When a robot's flipper lands on a step, the edge pushes its track inward between the two wheels. This part must back both runs of the belt there and guide them. X runs from the root wheel's axle to the tip; Y is across the runs.

- Belt: 25 mm wide. Its tooth tips run 30.3 + 0.074 X from the X axis on one side and 30.3 + 0.054 X on the other; either side may be the wider. A central ridge stands 1.8 mm inward of the tips and is 4.1 mm wide at their level.
- Root wheel: radius 31.4 at X 0. Tip wheel: radius 36.6, its axis at X 100 and 1 mm to the wider side; tensioning moves it up to 1 mm along X.
- Two fixed round bars, 8 mm thick, cross the space at X 52, Y ±19.5, and can carry the part.
- The side plates' lips stand 25.8 mm apart.
- Load: 142 N from an edge anywhere along a run, with the belt sliding at up to 0.3 m/s, in grit and without grease.
- Yearly need: 200.

The belt slides on this piece dry, so it is acetal, milled from plate. One piece backs both runs: two flanges joined by a web on the two bars.

The faces lean 3°, like the closer run, and lie 0.2 to 1.7 mm inside the tooth tips, so the piece fits either way round. In normal running the belt passes free; it touches only when an edge presses it in. The ends, at X 18 and 72, clear both wheels and slope away so that teeth don't catch.

A groove 4.6 mm wide and 2.2 mm deep guides the ridge, with 0.4 mm under it.

The web is 12 mm thick round the 8.1 mm holes. The flanges are 5.5 mm thick, with 5.5 mm fillets. An edge near the root end bends the flange by 142 × 18.5 = 2630 N mm; over 110 mm³ that is 24 MPa, well below acetal's yield strength of about 65 MPa.

At 25.4 mm wide it has 0.2 mm to each lip.

CAD program (OpenSCAD, mm):

```openscad
// Flipper shoe. Backs both runs of the belt where a step's edge bears on them, and guides their ridge

$fn = 96;
eps = 0.01;

FLIPPER = 100;
BELT_PITCH = 5;
PITCH_LINE = 0.42;
BELT_TOOTH = 1.2;
RIDGE_H = 3;
RIDGE_GAP = 4.6;
RIDGE_ROOM = 0.4;
MAIN_TEETH = 40;
SPACERS = [[52, -19.5], [52, 19.5]];
SPACER_D = 8;
SHOE_XS = [18, 72];
SHOE_W = 25.4;
SHOE_WEB = 12;
SHOE_FLANGE = 5.5;
SHOE_LEAN = 3;

function pitch_radius(teeth) = teeth * BELT_PITCH / (2 * PI);

SHOE_R = pitch_radius(MAIN_TEETH) - PITCH_LINE - BELT_TOOTH - 0.2;  // its faces, from the pivot
SHOE_GROOVE = RIDGE_H + RIDGE_ROOM - BELT_TOOTH;

// A point of the shoe's upper face, or so deep under it.
function shoe_face(x, depth = 0) =
    [x, (SHOE_R - depth) / cos(SHOE_LEAN) + x * tan(SHOE_LEAN)];

x0 = SHOE_XS[0];
x1 = SHOE_XS[1];
web0 = SPACERS[0][0] - SHOE_WEB / 2;
web1 = SPACERS[0][0] + SHOE_WEB / 2;

module profile() {
    side = [
        shoe_face(web1, SHOE_FLANGE), shoe_face(x1 - 4, SHOE_FLANGE),
        shoe_face(x1, 3), shoe_face(x1, 1), shoe_face(x1 - 4),
        shoe_face(x0 + 4), shoe_face(x0, 1), shoe_face(x0, 3),
        shoe_face(x0 + 4, SHOE_FLANGE), shoe_face(web0, SHOE_FLANGE)
    ];
    // fillets between web and flanges
    offset(r = -5.5) offset(delta = 5.5)
        polygon(concat(side, [for (i = [len(side) - 1 : -1 : 0]) [side[i][0], -side[i][1]]]));
}

module groove() {
    translate([0, 0, (SHOE_W - RIDGE_GAP) / 2])
        linear_extrude(RIDGE_GAP)
            polygon([shoe_face(0, SHOE_GROOVE), shoe_face(FLIPPER, SHOE_GROOVE),
                     shoe_face(FLIPPER, -1), shoe_face(0, -1)]);
}

module drilled(places, d, depth) {
    for (p = places)
        translate([p[0], p[1], -eps])
            cylinder(d = d, h = depth + 2 * eps);
}

difference() {
    linear_extrude(SHOE_W) profile();
    groove();
    mirror([0, 1, 0]) groove();
    drilled(SPACERS, SPACER_D + 0.1, SHOE_W);
}
```
